In a 2.5 g pull-up, the upper skin of a drone's right wing is squeezed to about 4 MPa. It is plastic, 1.2 thick, with a stiffness of 2 GPa, and would buckle on its own. Support it in one bay. x runs forward, y to the left, z up.

- The bay lies between ribs whose faces are at y -648 and -858.5.
- Main spar: x 25 to 45, with the skin's underside 6 to 8 above it. Rear spar: x -92.5 to -77.5, with 8 to 12 above it.
- The leading edge runs from x 175 to 163. Upper and lower skins meet there and must be joined.
- The skin is bonded on last, from above, onto this part.
- Cables run below, between the spars and ahead of the main one. Some cross over the main spar at y -676 and over the rear spar at y -656, so no foot may stand there.
- 60 a year, as light as it can be.

Between the spars the skin spans 102 mm. A flat field that wide, 1.2 mm thick, buckles at about 1 MPa, a quarter of the load. Divided into fields 40 mm wide, it holds to about 7 MPa.

So the part is a grid of upright strips, 1 mm thick and about 6 mm high: five along the wing at 40 mm pitch, and three across it, 53 mm apart. The strips across have feet that reach down to both spars, which ties the skin to the metal. Elsewhere the grid stays shallow, to leave the cables their space.

At the front the grid runs into a 1 mm strip that lies behind the leading edge and joins the two skins. The whole surface is curved and tapered, and the feet differ in height, so it is printed in one piece from PA12 powder. The ends stop about 0.1 mm short of the ribs, for the glue.

CAD program (build123d, mm):

```python
"""Right middle grid, drawn in the wing's axes: z = 0 is the chord plane.

WING sets that plane in the aircraft, 2.5 degrees nose up and 744 above the floor. The spars are given in the aircraft's axes.
"""

import functools
import math
from build123d import *

SIDES = (1, -1)  # left, right
WALL = 1.2
PLY = 3
STRIP_T = 1
LAP = 10
BOND = 0.15  # glue line of methacrylate, which fills up to 1 mm; the fillet beside it is not drawn
RIM = 0.09  # half the glue line between two shells
ROOM = WALL + BOND  # from the outside of a skin to what is bonded in it
PAST = 1.5
WING_ROWS = [
    (0, 180, -335, 47, 7, 44, 0), (18, 180, -335, 47, 7, 44, 0), (80, 180, -318, 47, 7, 44, 0), (150, 180, -274, 47, 7, 38, 0), (190, 180, -257, 47, 7, 11, 0),
    (230, 180, -252, 47, 7, 0, 0), (430, 180, -252, 47, 7, 0, 0), (600, 177, -244, 46, 7, 0, 0), (870, 162, -218, 43, 7, 0, 0),
    (1135, 129, -186, 39, 7, 0, 0), (1263, 96, -172, 32, 7, 0, 0), (1350, 62, -167, 27, 7, 0, 0), (1403, 28, -172, 21, 5, 0, 3),
    (1437, -20, -178, 15, 3, 0, 8), (1457, -80, -183, 10, 2, 0, 13), (1470, -148, -188, 5, 1, 0, 18), (1475, -178, -190, 3, 0, 0, 20),
]
INCIDENCE, CHORD_Z = 2.5, 744
WING = Pos(0, 0, CHORD_Z) * Rot(0, -INCIDENCE, 0)
ROOT_Y = 230
EDGE = 1.6
MAIN_SPAR = (35, 752, 20, 30)
REAR_SPAR = (-85, 744.5, 15, 15)
RIB_Y = (234, 420, 645, 860, 1046, 1200)
STRONG_RIB = 6  # the ribs that take the booms' torque
GRID_X, GRID_PITCH, GRID_H = range(-145, 100, 40), 48, 6  # stringers and formers under the upper skin
CRUISE_Y = 378
FRAME_T = 2


def row_at(rows, s):
    """The row at station s, on smooth curves that pass through the given rows and never overshoot them."""
    k = max(0, min(len(rows) - 2, sum(r[0] <= s for r in rows) - 1))
    step = rows[k + 1][0] - rows[k][0]
    t, out = (s - rows[k][0]) / step, []
    for i in range(1, len(rows[0])):
        rates = [(rows[j + 1][i] - rows[j][i]) / (rows[j + 1][0] - rows[j][0]) for j in (max(k - 1, 0), k, min(k + 1, len(rows) - 2))]
        p, q = (2 * a * b / (a + b) if a * b > 0 else 0 for a, b in zip(rates, rates[1:]))
        out.append((1 + 2 * t) * (1 - t) ** 2 * rows[k][i] + t * (1 - t) ** 2 * step * p + t * t * (3 - 2 * t) * rows[k + 1][i] + t * t * (t - 1) * step * q)
    return out


def rows_of(rows):
    return functools.cache(functools.partial(row_at, rows))


def foil_height(row, f, side):
    """Height of a NACA four-digit section over its chord plane (side 1) or under it (-1), at the share f of the chord."""
    thick, camber, fillet_depth = row[2:5]
    half = 5 * thick * (0.2969 * math.sqrt(f) - 0.126 * f - 0.3516 * f ** 2 + 0.2843 * f ** 3 - 0.1036 * f ** 4) + EDGE * f
    return half + side * camber * (1 - ((f - 0.4) / (0.4 if f < 0.4 else 0.6)) ** 2) + (side < 0) * fillet_depth * (1 - (2 * f - 1) ** 4)


def foil(rows, side, upright=False, past=PAST):
    section = rows_of(rows)

    @functools.cache
    def point(s, t):
        row = section(abs(s))
        f = t * t * (1.5 - 0.5 * t)
        x, h = row[0] + (row[1] - row[0]) * f, side * (foil_height(row, f, side) - past * (1 - t) ** 12) + row[5]
        return Vector(x, h, s) if upright else Vector(x, s, h)
    point.inward = side * (1 if upright else -1)
    point.down = Vector(0, -side, 0) if upright else Vector(0, 0, -side)
    return point


def under(surface, s, t, depth):
    """The point of section s that lies depth under the surface."""
    here = surface(s, t)
    if not depth:
        return here
    along, around = surface(s + 0.2, t) - surface(s - 0.2, t), surface(s, min(t + 0.002, 1)) - surface(s, max(t - 0.002, 0))
    axis = Vector(*(float(abs(v - s) < 1e-9 and abs(w - 0.4) < 1e-9) for v, w in zip(here, along)))
    inward = axis.cross(around).normalized() * getattr(surface, "inward", 1)
    return here + inward * (depth + getattr(surface, "thicker", 0)) * min(math.hypot(1, along.dot(inward) / 0.4), 4)


def solve(rising, low, high):
    """Where a rising function passes zero."""
    for _ in range(22):
        mid = (low + high) / 2
        low, high = (low, mid) if rising(mid) > 0 else (mid, high)
    return low


def beside_seam(surface, rim, parting, s, lap, depth):
    """The point of section s that lies depth under the surface and lap from the parting plane."""
    way = math.copysign(1, (surface(s, 0.5) - parting.origin).dot(parting.z_dir))
    t = solve(lambda u: way * (under(surface, s, abs(rim - u), depth) - parting.origin).dot(parting.z_dir) - lap, 0, 0.4)
    return under(surface, s, abs(rim - t), depth)


def seam_strip(halves, parting, first, last, lap=LAP):
    """It is bonded into one shell, and the other is located and bonded on it."""
    sections = []
    for k in range(21):
        s = first + RIM + (last - first - 2 * RIM) * k / 20
        across_seam = [(half, d) for half, laps in zip(halves, ((lap, lap / 2, 1), (1, lap / 2, lap))) for d in laps]
        outer, inner = ([beside_seam(*half, parting, s, d, depth) for half, d in across_seam] for depth in (WALL + RIM, WALL + RIM + STRIP_T))
        sections.append(Face(Wire.make_polygon(outer + inner[::-1])))
    with BuildPart() as part:
        loft(sections)
    return part.part


def edge_strip(rows, first, last):
    """Behind the seam of a leading edge."""
    return seam_strip([(foil(rows, side), 0) for side in SIDES], Plane.XY, first, last, round(row_at(rows, last)[2] / 5.5, 1))


GRID_BAYS = {  # first and last span station, rear edge
    "root": (ROOT_Y + 24, CRUISE_Y - FRAME_T / 2, -165), "boom": (RIB_Y[1] + PLY / 2, RIB_Y[2] - STRONG_RIB / 2, -165),
    "middle": (RIB_Y[2] + STRONG_RIB / 2, RIB_Y[3] - PLY / 2, -95), "pod": (RIB_Y[3] + PLY / 2, RIB_Y[4] - PLY / 2, -95),
}


def grid_section(y, rear):
    """A band under the upper skin, with a foot on each spar. Its front end dips into the edge strip."""
    top = foil(WING_ROWS, 1)

    def inside(x, depth):
        return under(top, y, solve(lambda t: x - under(top, y, t, depth).X, 0.05, 1), depth)

    def foot(x, z, width, depth):
        corners = [(WING.inverse() * Pos(x + end * (width / 2 - 2), y, z + depth / 2 + BOND)).position for end in (-1, 1)]
        return [inside(x - width / 2 - 1.5, ROOM + 3), *corners, inside(x + width / 2 + 1.5, ROOM + 3)]

    edge = top(y, 0).X
    upper = [inside(edge - 26 + (rear - edge + 26) * k / 12, WALL + RIM) for k in range(13)]
    lower = [inside(x, ROOM + GRID_H) for x in (rear, -100) if rear < -100] + foot(*REAR_SPAR) + [inside(x, ROOM + GRID_H) for x in (-70, -25, 19)]
    lower += foot(*MAIN_SPAR) + [inside(x, ROOM + GRID_H) for x in (52, edge - 65, edge - 40)] + [inside(edge - 20, ROOM + 4), inside(edge - 8, ROOM + 2.5)]
    lower += [inside(edge - d, ROOM + STRIP_T / 2) for d in (7, 13)]
    return Face(Wire([Edge.make_spline(upper), *Wire.make_polygon([upper[-1], *lower, upper[0]], close=False).edges()]))


@functools.cache
def skin_grid(bay):
    """It ties the upper skin to both spars, and parts it into fields that are too small to buckle."""
    first, last, rear = GRID_BAYS[bay]
    count, strip = round((last - first) / GRID_PITCH), edge_strip(WING_ROWS, first, last)
    with BuildPart() as part:
        loft([grid_section(y, rear) for y in (first + BOND, (first + last) / 2, last - BOND)])
        with BuildSketch():
            with Locations(*((x, (first + last) / 2) for x in GRID_X)):
                Rectangle(STRIP_T, last - first)
            with Locations(*((0, first + (last - first) * k / count) for k in range(1, count))):
                Rectangle(400, STRIP_T)
        extrude(amount=40, both=True, mode=Mode.INTERSECT)
        add(strip)
    return part.part


piece = skin_grid("middle")

with BuildPart() as part:
    mirror(piece, Plane.XZ)

result = part.part
```
